This part holds the rear bearing of a belt layshaft in an aluminium housing; one per drive, 2,000 drives a year. It goes on from behind, after the shaft and its belt are in, and must come back to the same place after service. Take the shaft's axis and the housing's flat ground as datum, rearward positive, seen from behind. The 5 x 11 x 4 bearing lies from -0.2 to 3.8 and needs 0.2 mm of end float.

Ground to fix to lies above and to the right of the shaft; the part may reach 14 mm up, 13 right, 9 left and 7 down. A belt wheel 22.4 mm across turns behind it from 3.0 on. The wheel is hollowed to 14.6 mm diameter as far as 5.2, round a 6.8 mm hub that touches the bearing's inner ring. Above and to the right, beyond 12.35 mm from the shaft's axis, the housing's cover lies over the ground from 2.5 on. The belts load the bearing with up to 60 N.

The wheel leaves 3 mm over most of the ground and the cover 2.5 mm over its outer edge, but the bearing needs more depth. So the carrier is a 2.4 mm plate, which clears the cover by 0.1 mm, with a boss that rises into the wheel's hollow. The boss is 13.6 mm across and 4.8 high, and clears the wheel by 0.5 mm round it and 0.4 above.

The 11 mm seat is closed all round, with a 1.3 mm wall, and is 4.0 deep, which gives the 0.2 mm of float. A 9 mm hole lets the wheel's hub through to the inner ring.

Nothing may stand above the plate, so two countersunk M2.5 screws hold it. Two 3 mm dowels, at (1.2, 10.8) and (9.5, 0.5), bring it back to its place. Seat and dowel holes are milled from the front in one set-up, because their distance sets the shaft's alignment. 6061 is enough for 60 N, and expands with the housing.

CAD program (build123d, mm):

```python
"""Carrier. Holds the layshaft's rear bearing in a closed seat; it lies flat in the housing's back, on two dowels."""

from math import asin, atan2, cos, degrees, dist, radians, sin, sqrt
from build123d import *

UP = (Align.CENTER, Align.CENTER, Align.MIN)
CUT = Mode.SUBTRACT
EDGE = 0.3  # broken edges and lead-ins


def polar(r, angle, about=(0, 0)):
    return about[0] + r * cos(radians(angle)), about[1] + r * sin(radians(angle))


def runs(wheels):
    """A belt round wheels (centre, radius), taken anticlockwise; a negative radius bears on its back.
    For each wheel: the angle at which the belt meets it, the angle that it wraps, and the free span after it."""
    pairs = list(zip(wheels, wheels[1:] + wheels[:1]))
    leaves = [degrees(atan2(b[1] - a[1], b[0] - a[0]) - asin((rb - ra) / dist(a, b))) - 90 for (a, ra), (b, rb) in pairs]
    return [(leaves[k - 1], (leaves[k] - leaves[k - 1]) % (360 if ra > 0 else -360), sqrt(dist(a, b) ** 2 - (rb - ra) ** 2)) for k, ((a, ra), (b, rb)) in enumerate(pairs)]


DOWEL_D = 3
DOWEL_PLAY = 0.03
LAY_FRONT = (4, 8, 3)
LAY_REAR = (5, 11, 4)
OUTPUT_BELT = (144, 12)
BELT_PLAY = 0.6
LAY_Y = 13.3
GUIDE_T = 0.4
GUIDE_HUB = (6.4, 0.3)
LAY_PINION_Y = LAY_Y + LAY_FRONT[2] + GUIDE_HUB[1] + GUIDE_T
LAY_PINION_L = OUTPUT_BELT[1] + BELT_PLAY
GUIDE_Y = LAY_PINION_Y + LAY_PINION_L
LAY_REAR_Y = GUIDE_Y + GUIDE_T + GUIDE_HUB[1]
CARRIER_Y, CARRIER_T, CARRIER_BOSS, CARRIER_HOLE_D, END_FLOAT = 30.5, 2.4, (13.6, 4.8), 9, 0.2
CARRIER_SEAT = LAY_REAR_Y + LAY_REAR[2] + END_FLOAT - CARRIER_Y
CARRIER_SCREWS, CARRIER_DOWELS = [(-5, 10), (7, 8.5)], [(1.2, 10.8), (9.5, 0.5)]  # about the layshaft
CARRIER_LOBES = [((0, 0), CARRIER_BOSS[0] / 2), (CARRIER_DOWELS[1], 2.8), ((5.3, 6.6), 7), (CARRIER_SCREWS[0], 3.6)]
SUNK_HEAD_D = 5.6
SUNK_HOLE_D = 2.7


def lead_in(d, size=EDGE):
    """The chamfer at the mouth of a hole that runs from the origin toward +z."""
    return Solid.make_cone(d / 2 + size, d / 2 - 0.1, size + 0.1)


def wrap(wheels, wider=0):
    """The outline round circles (centre, radius), as a belt takes it."""
    arcs = [[polar(r + wider, meet + wrapped * k / 2, at) for k in range(3)] for (at, r), (meet, wrapped, _) in zip(wheels, runs(wheels))]
    with BuildSketch() as outline:
        with BuildLine():
            for k, arc in enumerate(arcs):
                Line(arcs[k - 1][-1], arc[0])
                ThreePointArc(arc)
        make_face()
    return outline.sketch


with BuildPart() as carrier:
    extrude(wrap(CARRIER_LOBES), CARRIER_T, dir=(0, 0, 1))
    Cylinder(CARRIER_BOSS[0] / 2, CARRIER_BOSS[1], align=UP)
    Cylinder(LAY_REAR[1] / 2, CARRIER_SEAT, align=UP, mode=CUT)
    Cylinder(CARRIER_HOLE_D / 2, CARRIER_BOSS[1], align=UP, mode=CUT)
    add(lead_in(LAY_REAR[1]), mode=CUT)
    with Locations(CARRIER_DOWELS):
        Cylinder((DOWEL_D + DOWEL_PLAY) / 2, CARRIER_T, align=UP, mode=CUT)
        add(lead_in(DOWEL_D), mode=CUT)
    with Locations([(*at, CARRIER_T) for at in CARRIER_SCREWS]):
        CounterSinkHole(SUNK_HOLE_D / 2, SUNK_HEAD_D / 2, CARRIER_T, 90)

result = carrier.part
```
